- Keeps the light of each LED on a display board from reaching its neighbours' light pipes.
- Datum: board centre, x across, z up. Board: 130 × 72 mm, corners 3 mm; M3 screw heads, 5.7 mm, at (±60, ±20).
- The light pipes' common back plate lies 4 mm in front of the board and must not be pressed.
- LEDs, at most 3 mm across, 44 in all:
  - four digits centred at x = ±13 and ±39, z = 14.5, each with LEDs at (0, 0), (0, ±15) and (±8.75, ±7.5) from its centre;
  - two points at (±26, -2.5);
  - bars at x = ±17, 25, 33, 41 and 49, z = -23;
  - a fan sign round (0, -23): (-1.5, 5.5) and its three quarter turns.
- Indoors, inside a cover, no load.
- 1,000 a year.

Nothing loads this piece; it only has to be opaque and cheap to pierce 44 times. Black foam cut on a steel-rule die does both, and it can be glued to the board.

Each LED gets a round hole of 3.5 mm, which leaves 0.25 mm round the largest body. The closest LEDs, in neighbouring bars, lie 8 mm apart, so at least 4.5 mm of foam stands between two cells. That blocks the light and is wide enough not to tear on the die.

The sheet is 3 mm thick, so it stops 1 mm short of the light pipes' plate and cannot push on it. A little light can stray through that gap; whether it shows has to be tried on a lit board.

In outline it is 110 mm wide, which clears the screw heads by about 2 mm at each end, and as high as the board, with the same 3 mm corners.

The part in build123d (millimetres):

```python
"""Display mask. A black cell round each LED, so that it lights its own pipe only.
The origin is the centre of the board's back: x runs across, y up (the brief's z), and z forward through the board to the light pipes.
DIGIT_Z, BAR_Z and DISPLAY_Z are heights above the floor; DISPLAY_Z is that of the board's centre."""

import math
from build123d import *

CUT = Mode.SUBTRACT


def pair(*places):
    return [(side * x, y) for x, y in places for side in (1, -1)]


def four(x, y):
    return pair((x, -y), (x, y))


def shifted(places, by):
    return [(x + by[0], y + by[1]) for x, y in places]


DIGIT_Z, DIGIT_PITCH, DIGIT_W, DIGIT_H, SEGMENT, SEGMENT_TIP = 957.5, 26, 17.5, 30, 2.8, 0.6
BAR_Z, BAR_X, BAR_PITCH, BAR_HEIGHTS = 920, 17, 8, (12, 14, 16, 17, 19)
GUIDE_HALF = 58
DISPLAY_Z = 943
MASK_T = 3
MASK_CELL = 3.5
BOARD_T = 1.6
DISPLAY_BOARD = (130, 72)


def level(z):
    return Plane.XY.offset(z)


def display_windows():
    """Each lit window as its middle and its outline about that: four digits, two points, ten bars, four fan blades."""
    def segment(length, lying, out=0):
        """The tips of the outer segments lie toward the digit's outside."""
        a, b, tip = length / 2, SEGMENT / 2, out * SEGMENT_TIP
        end, low, high = a - b + max(b + tip, b - tip), a - b + max(-2 * tip, 0), a - b + max(2 * tip, 0)
        points = [(-end, tip), (-low, -b), (low, -b), (end, tip), (high, b), (-high, b)]
        return points if lying else [(v, -u) for u, v in points]

    def bar(w, h):
        return [(-w / 2, -h / 2), (w / 2, -h / 2), (w / 2, h / 2), (-w / 2, h / 2)]

    windows = []
    for digit in range(4):
        x = (digit - 1.5) * DIGIT_PITCH
        windows += [((x, DIGIT_Z + k * DIGIT_H / 2), segment(DIGIT_W - 2.4, True, k)) for k in (1, 0, -1)]
        windows += [(p, segment(DIGIT_H / 2 - 2.4, False, math.copysign(1, p[0] - x))) for p in shifted(four(DIGIT_W / 2, DIGIT_H / 4), (x, DIGIT_Z))]
    windows += [(p, bar(2, 2)) for p in pair((DIGIT_PITCH, DIGIT_Z - DIGIT_H / 2 - 2))]
    windows += [((side * (BAR_X + k * BAR_PITCH), BAR_Z), bar(3, h)) for side in (-1, 1) for k, h in enumerate(BAR_HEIGHTS)]
    middle, blade = (-1.5, 5.5), [(0.8, -4.2), (2.4, 0), (1.8, 4.8), (-1.4, 3), (-2.4, 0), (-1.4, -2.8)]
    for _ in range(4):
        windows.append(((middle[0], BAR_Z + middle[1]), blade))
        middle, blade = (-middle[1], middle[0]), [(-v, u) for u, v in blade]
    return windows


def pierce(sizes):
    """Holes in the open sketch: the places for each diameter."""
    for d, places in sizes.items():
        with Locations(*places):
            Circle(d / 2, mode=CUT)


BOARD_CORNER = 3

with BuildPart() as part:
    with BuildSketch(level(BOARD_T)):
        RectangleRounded(2 * GUIDE_HALF - 6, DISPLAY_BOARD[1], BOARD_CORNER)
        pierce({MASK_CELL: [(x, z - DISPLAY_Z) for (x, z), _ in display_windows()]})
    extrude(amount=MASK_T)

result = part.part
```
